As a panel gripper advances, the panel's edge knocks against one of these on each broad side of its body, so 3,000 are needed a year. Heights count from the body's rear face: the striking edge stands at 112.3 mm, must move forward by 12 mm and must reach past jaws that spread 42.1 mm either side of the centre line, within 105 mm overall. M6 screws hold it at 93.5 mm (12.7 mm either side) and 75.5 mm (one side only), and at every setting it must cover an 8 mm pin at 97.5 mm and a 10 mm wide guide slot from 52 to 91.3 mm, without fouling 10.2 mm air ports at 40 mm, 16.5 mm either side.

Everything asked for lies in one plane, so I laser cut a flat plate from 2.5 mm C45. Sheet edges would soon notch soft steel, so it is hardened, then tumbled and blackened.

The top is a bar 91.5 mm wide and 12 mm deep, which stands 3.6 mm past the jaws on each side. Two slots, 6.6 mm wide and 25.4 mm apart, take the three screws and allow 14 mm of forward travel.

Between the slots the solid middle covers pin and guide slot. Below, the plate narrows to an 11.5 mm tongue, which passes between the air ports with 5.6 mm to spare on each side. The whole plate is 77.5 mm long, so even at its foremost setting the tongue ends about 3 mm behind the guide slot. The outline is symmetrical, so the same piece fits both sides of the body. Its outer edges are rounded to 0.6 mm.

CAD program (CadQuery, mm):

```python
"""Impact plate, measured down from its striking edge, which lies on y = 0; the tongue points to -y, and the face on z = 0 lies against the body."""

import math
import cadquery as cq

M6_CLEAR = 6.6
PLATE_PITCH = 25.4
PLATE_T, PLATE_SPAN, PLATE_L, PLATE_ARM = 2.5, 91.5, 77.5, 12
PLATE_STEM, PLATE_ARMPIT_R = 46.5, 12
PLATE_HIP_Z, PLATE_HIP_ANGLE, PLATE_HIP_R = 54.5, 30, 6
TONGUE_W, TONGUE_ROOT_R = 11.5, 5
PLATE_SLOT_Z0, PLATE_SLOT_Z1 = 15, 54.3
PLATE_EDGE_R = 0.6  # tumbled round


def tan(degrees):
    return math.tan(math.radians(degrees))


def impact_plate():
    arm_x = (PLATE_SPAN - PLATE_ARM) / 2
    root = (TONGUE_W / 2, -PLATE_HIP_Z - (PLATE_STEM - TONGUE_W) / 2 * tan(PLATE_HIP_ANGLE))
    hip, armpit = (PLATE_STEM / 2, -PLATE_HIP_Z), (PLATE_STEM / 2, -PLATE_ARM)
    tip_y = TONGUE_W / 2 - PLATE_L
    plate = (
        cq.Workplane("XY")
        .moveTo(-arm_x, 0)
        .lineTo(arm_x, 0)
        .threePointArc((PLATE_SPAN / 2, -PLATE_ARM / 2), (arm_x, -PLATE_ARM))
        .lineTo(*armpit)
        .lineTo(*hip)
        .lineTo(*root)
        .lineTo(TONGUE_W / 2, tip_y)
        .threePointArc((0, -PLATE_L), (-TONGUE_W / 2, tip_y))
        .lineTo(-root[0], root[1])
        .lineTo(-hip[0], hip[1])
        .lineTo(-armpit[0], armpit[1])
        .lineTo(-arm_x, -PLATE_ARM)
        .threePointArc((-PLATE_SPAN / 2, -PLATE_ARM / 2), (-arm_x, 0))
        .close()
        .extrude(PLATE_T)
    )
    for (x, y), radius in ((armpit, PLATE_ARMPIT_R), (hip, PLATE_HIP_R), (root, TONGUE_ROOT_R)):
        right = cq.selectors.NearestToPointSelector((x, y, PLATE_T / 2))
        left = cq.selectors.NearestToPointSelector((-x, y, PLATE_T / 2))
        plate = plate.edges(right + left).fillet(radius)
    plate = plate.faces(">Z").edges().fillet(PLATE_EDGE_R)

    slots = (
        cq.Workplane("XY", origin=(0, -(PLATE_SLOT_Z0 + PLATE_SLOT_Z1) / 2, 0))
        .rarray(PLATE_PITCH, 1, 2, 1)
        .slot2D(PLATE_SLOT_Z1 - PLATE_SLOT_Z0, M6_CLEAR, 90)
        .extrude(PLATE_T)
    )
    return plate.cut(slots)


result = impact_plate()
```
